Two signal lamps shine through lenses in a toaster's lid. One part must hold lamps and lenses in place from inside. Datum: the top of a screw boss midway between the lenses, for a 2.9 x 8 mm screw.

- Lenses: centres 13 mm to either side; flanges 10 mm across, their backs flush with the boss.
- Lamps: 4.2 mm across, loose in the lenses, with their ends flush with the flanges. They arrive already wired, and their leads go off to the rear.
- Fork: two prongs 3.5 mm apart and 1.9 mm thick, centred 12.5 mm behind the screw and rising 2 mm above the datum. The lamps' leads lie deep between them and mustn't escape.
- A heater at 310 °C lies 22 mm behind the screw.
- The leads carry 230 V.
- 200,000 a year; one screw only.

Mains leads and a heater close by call for an insulator that doesn't soften, so the holder is a flat phenolic plate, 2 mm thick, compression moulded with a straight pull.

The body is 36 x 10 mm, with round ends that match the lens flanges. Resting on the boss and both flanges, it clamps the two lenses with one central screw in a 3.4 mm hole.

The lamps are wired beforehand, so closed holes would have to be threaded over them. Two slots open to the rear edge instead and slide over the leads. They are 3 mm wide, which lets the leads through but holds back the 4.2 mm lamps.

A tongue 3.2 mm wide reaches 13.6 mm back between the fork's prongs. With about 0.15 mm of play on each side it keeps the holder from turning as the screw is driven, and it shuts the fork's mouth over the leads.

CAD program (CadQuery, mm):

```python
"""Lamp holder. One screw holds both lenses and shuts the lamps in them. Its slots go over the wired lamps, and its tongue closes the
fork behind the screw, which keeps it from turning."""

import cadquery as cq

WALL = 2.2
DRAFT = 1
CLEAR_D = 3.4
LAMP_X = 13
LAMP_Y = -52
LAMP_D = 4.2
LENS_FLANGE_D = 10
HOLDER_T = 2
GUIDE_FRONT_Y = -39.5
GUIDE_SLOT = 3.6


def pair(x, *rest):
    return [(-x, *rest), (x, *rest)]


tongue_l = GUIDE_FRONT_Y - LAMP_Y + WALL / 2
tongue = (
    cq.Workplane("XY")
    .center(0, tongue_l / 2)
    .rect(GUIDE_SLOT - 0.4, tongue_l)
    .extrude(HOLDER_T, taper=DRAFT)
)

# The slots widen upwards
slots = (
    cq.Workplane("XY")
    .pushPoints(pair(LAMP_X, LENS_FLANGE_D / 2))
    .slot2D(LENS_FLANGE_D + LAMP_D - 1.2, LAMP_D - 1.2, 90)
    .extrude(HOLDER_T, taper=-DRAFT)
)

holder = (
    cq.Workplane("XY")
    .slot2D(2 * LAMP_X + LENS_FLANGE_D, LENS_FLANGE_D)
    .extrude(HOLDER_T, taper=DRAFT)
    .union(tongue)
    .cut(slots)
    .faces(">Z")
    .workplane(origin=(0, 0, 0))
    .hole(CLEAR_D)
)

result = holder
```
